The deck is the top of a small wheeled robot and carries everything the owner adds. Positions are from its centre, x across, y along.

- Supports below: standoffs with M2.5 threads at (±18.5, ±88) and (±36.5, ±8).
- On top, two accessory rails, 20 mm wide and 130 mm long, on x = ±50. M3 screws at y = −21 and 42; their end caps take M3 screws at y = ±72.
- Computers with M2.5 holes at 49 × 58, 23 × 58 and 58 × 86 mm (x by y), centred.
- Motor leads come up from below; boards need cooling air; owners add straps and small sensors.
- Wheels' inner faces are at x = ±65.5 and can swing in by about 3 mm.
- Load 10 N, on the rails or boards. Indoors.
- 2,000 a year.

A flat plate does all of this, so it is laser-cut from 1.5 mm 5052-H32 and anodised black. At 120 mm wide it ends flush with the rails and leaves 5.5 mm to the wheels. It is 186 mm long, so the end standoffs have metal around them.

Three large windows, 56 × 48 mm in the middle and 48 × 32 mm before and behind, pass leads and air. The 10 mm webs between them lie on y = ±29, where two of the computer patterns have their holes.

The rails cover the deck's edges, so I open the metal under them too, 14 mm wide, and keep a 10 mm web between openings at each rail screw. With 5 N on one such web, 7 mm from its root, the stress is 35 / 3.75 = 9 MPa.

Slots 6 mm wide take straps. Cross slots of 3.4 mm near both ends take M3 screws for sensors, anywhere along the slot.

The model, in CadQuery:

```python
"""Top deck."""

import cadquery as cq

SHEET = 1.5
M25_HOLE = 2.7
M3_HOLE = 3.4
NOSE_POST = (18.5, 88)
WAIST_POST = (36.5, 8)
PLATE_R = 2
NOSE_Y = 93
NOSE_X = 24
DECK_W = 120
DECK_SHOULDER = (39, 78)
BOARD_PATTERNS = [(49, 58), (23, 58), (58, 86)]  # Raspberry Pi, Pi Zero and Jetson Nano, M2.5
WINDOW_R = 4
DECK_WINDOWS = [(0, 0, 56, 48), (0, 50, 48, 32)]  # for cooling air and for the motor leads
DECK_SLOTS = [(35.5, 29, 6, 22), (35.5, 55, 6, 22), (0, 71.5, 60, M3_HOLE), (0, 78, 44, M3_HOLE), (0, 84.5, 26, M3_HOLE)]  # for straps and sensors
UNDER_RAIL_W, UNDER_RAIL_WEB = 14, 10
RAIL_L = 130
RAIL_X = 50
RAIL_BOLTS = (-21, 42)
END_BOLT = 7


def pair(x, y):
    return [(-x, y), (x, y)]


def four(x, y):
    return pair(x, -y) + pair(x, y)


def both_sides(half):
    """A closed outline from its +x half."""
    return half + [(-x, y) for x, y in reversed(half)]


def holes(points, diameter):
    return cq.Workplane("XY").pushPoints(points).circle(diameter / 2).extrude(SHEET)


def windows(points, width, length):
    return cq.Workplane("XY").pushPoints(points).rect(width, length).extrude(SHEET).edges("|Z").fillet(WINDOW_R)


def slots(points, width, length):
    return (
        cq.Workplane("XY")
        .pushPoints(points)
        .slot2D(max(width, length), min(width, length), 90 if length > width else 0)
        .extrude(SHEET)
    )


shoulder_x, shoulder_y = DECK_SHOULDER
front = [(NOSE_X, -NOSE_Y), (shoulder_x, -shoulder_y), (DECK_W / 2, -shoulder_y)]
cap_bolt = RAIL_L / 2 + END_BOLT
bolts = [-cap_bolt, *RAIL_BOLTS, cap_bolt]

deck = (
    cq.Workplane("XY")
    .polyline(both_sides(front + [(x, -y) for x, y in reversed(front)]))
    .close()
    .extrude(SHEET)
    .edges("|Z")
    .fillet(PLATE_R)
)

board_holes = [p for w, l in BOARD_PATTERNS for p in four(w / 2, l / 2)]
deck = deck.cut(holes(four(*NOSE_POST) + four(*WAIST_POST) + board_holes, M25_HOLE))
deck = deck.cut(holes([p for y in bolts for p in pair(RAIL_X, y)], M3_HOLE))

for start, end in zip(bolts, bolts[1:]):
    deck = deck.cut(windows(pair(RAIL_X, (start + end) / 2), UNDER_RAIL_W, end - start - UNDER_RAIL_WEB))

for x, y, width, length in DECK_WINDOWS:
    deck = deck.cut(windows(list(set(four(x, y))), width, length))

for x, y, width, length in DECK_SLOTS:
    deck = deck.cut(slots(list(set(four(x, y))), width, length))

result = deck
```
